Design the metal core of a prosthetic thumb's base, which swings on the palm and carries the bending thumb. Datum: swing axis y and thumb axis x, crossing at zero.

- Spindle: 3.98 mm, along y. Bush flanges face the core at y -9.15 and 22.65.
- Two worm wheels, 13.7 mm across, 4 mm thick, 4 mm bore, each with two 1 mm pin holes 7.2 mm apart. One lies square to the spindle, centred at y 20.5. The other lies on the thumb's bend pin at x 23, y 0, and must not turn.
- The bend pin runs in two bushes with 4 mm sleeves and 1 mm flanges, between fork cheeks 8.6 mm apart.
- A housing slides on along x; its M2 screw enters at y 10.2 and seats against x 8.
- A window in the palm gives access from -x at y 3.

Load: 31 N at the thumb's tip, 64 mm beyond the bend pin. 120 a year.

The part is a cross of two arms in one plane, so it is milled from flat 7075-T6, 6.4 mm thick. With both bush flanges that makes 8.4 mm in the 8.6 mm fork.

The hub runs from y -9 to 18.5. The swing wheel sits on its end, keyed by two 1 mm pins in holes 4.2 mm deep, and each end keeps 0.15 mm of float. A 4.03 mm bore takes the spindle, and an M2.5 set screw at y 3 locks it through the window.

The arm to the thumb is 6 mm high and ends in a boss of 5.3 mm radius. A 4.1 mm slot holds the bend wheel between cheeks of 1.15 mm, with two pins through all three. At the slot's root the load gives 31 × 71 / 13.8 = 160 MPa, which 7075 carries about three times over.

On the thumb's side the hub thickens to x 8, as a seat for the housing and depth for its M2 thread.

CAD program (CadQuery, mm):

```python
"""Thumb carrier."""

import cadquery as cq

LEAD_IN, FINE_EDGE = 0.3, 0.2
TAP_DRILL = {2: 1.6, 2.5: 2.05, 3: 2.5}
WHEEL_W = 4
WHEEL_BORE = 4
WHEEL_ROOM = 7.2
KEY_D, KEY_AT, KEY_DEPTH = 1, 3.6, 4.2
SLIP = 0.03
THREAD_DEPTH = 3.8
HOLE_DEPTH = 4.7
CORE_W = 6.4
CORE_H = 6
BOSS_R = 5.3
CORE_SLOT = 4.1
THENAR_FROM = -9
THUMB_PIVOT = 23
HUB_HALF, HUB_SHOULDER, HUB_SHOULDER_END, HUB_SCREW_Y = 5.3, 8, 12.6, 10.2
SWING_WHEEL_Y = 20.5
SPINDLE_D = 4
SET_SCREW_Y = 3


def turned(profile, plane, origin):
    """A profile of (radius, height) revolved about the plane's y axis, which points out of the work."""
    return (
        cq.Workplane(plane, origin=origin)
        .polyline(profile).close()
        .revolve(360, (0, 0, 0), (0, 1, 0))
    )


def tapped(size, plane, origin, thread=THREAD_DEPTH, depth=HOLE_DEPTH):
    """A blind tapped hole with its drill's point."""
    core = TAP_DRILL[size] / 2
    return turned(
        [(0, 0), (size / 2, 0), (size / 2, -thread), (core, -thread), (core, -depth), (0, -depth - 0.6 * core)],
        plane, origin)


def led_in(d, depth, plane, origin, edge=LEAD_IN):
    """A bore with a lead-in chamfer at both ends."""
    return turned(
        [(0, 0), (d / 2 + edge, 0), (d / 2, -edge), (d / 2, edge - depth), (d / 2 + edge, -depth), (0, -depth)],
        plane, origin)


def wheel_seat():
    """Slot, bore and pin holes for the wheel at the thumb's pivot."""
    slot = (
        cq.Workplane("XY", origin=(THUMB_PIVOT - WHEEL_ROOM, -10, -CORE_SLOT / 2))
        .box(WHEEL_ROOM + 10, 20, CORE_SLOT, centered=False)
    )
    bore = led_in(WHEEL_BORE, CORE_W, "XZ", (THUMB_PIVOT, 0, CORE_W / 2), FINE_EDGE)
    pins = (
        cq.Workplane("XY", origin=(THUMB_PIVOT, 0, 0))
        .rarray(2 * KEY_AT, 1, 2, 1)
        .circle(KEY_D / 2)
        .extrude(CORE_W / 2, both=True)
    )
    return slot.union(bore).union(pins)


HUB_END = SWING_WHEEL_Y - WHEEL_W / 2


def thumb_carrier_body():
    arm = CORE_H / 2
    body = (
        cq.Workplane("XY")
        .polyline([
            (-HUB_HALF, THENAR_FROM), (HUB_HALF, THENAR_FROM), (HUB_HALF, -arm),
            (THUMB_PIVOT, -arm), (THUMB_PIVOT, arm), (HUB_SHOULDER, arm),
            (HUB_SHOULDER, HUB_SHOULDER_END), (HUB_HALF, HUB_SHOULDER_END), (HUB_HALF, HUB_END), (-HUB_HALF, HUB_END)])
        .close()
        .extrude(CORE_W / 2, both=True)
        .edges("|Z and <Y").fillet(1)
    )
    for x, y in [(HUB_HALF, -arm), (HUB_SHOULDER, arm), (HUB_HALF, HUB_SHOULDER_END)]:
        body = body.edges(cq.selectors.NearestToPointSelector((x, y, 0))).fillet(2.2)

    boss = cq.Workplane("XY").center(THUMB_PIVOT, 0).circle(BOSS_R).extrude(CORE_W / 2, both=True)
    return (
        body.union(boss)
        .edges("|Z")
        .filter(lambda e: THUMB_PIVOT - BOSS_R < e.Center().x < THUMB_PIVOT)
        .fillet(3.5)
    )


carrier = thumb_carrier_body().cut(wheel_seat())
carrier = carrier.cut(led_in(SPINDLE_D + SLIP, HUB_END - THENAR_FROM, "XY", (0, HUB_END, 0)))

# It looks through the window in the palm.
carrier = carrier.cut(
    cq.Workplane("YZ", origin=(0, SET_SCREW_Y, 0)).circle(2.5 / 2).extrude(-HUB_HALF))

for x in (-KEY_AT, KEY_AT):
    carrier = carrier.cut(turned(
        [(0, 0), (KEY_D / 2, 0), (KEY_D / 2, -KEY_DEPTH), (0, -KEY_DEPTH - 0.3 * KEY_D)],
        "XY", (x, HUB_END, 0)))

carrier = carrier.cut(tapped(2, "YX", (HUB_SHOULDER, HUB_SCREW_Y, 0)))

result = carrier
```
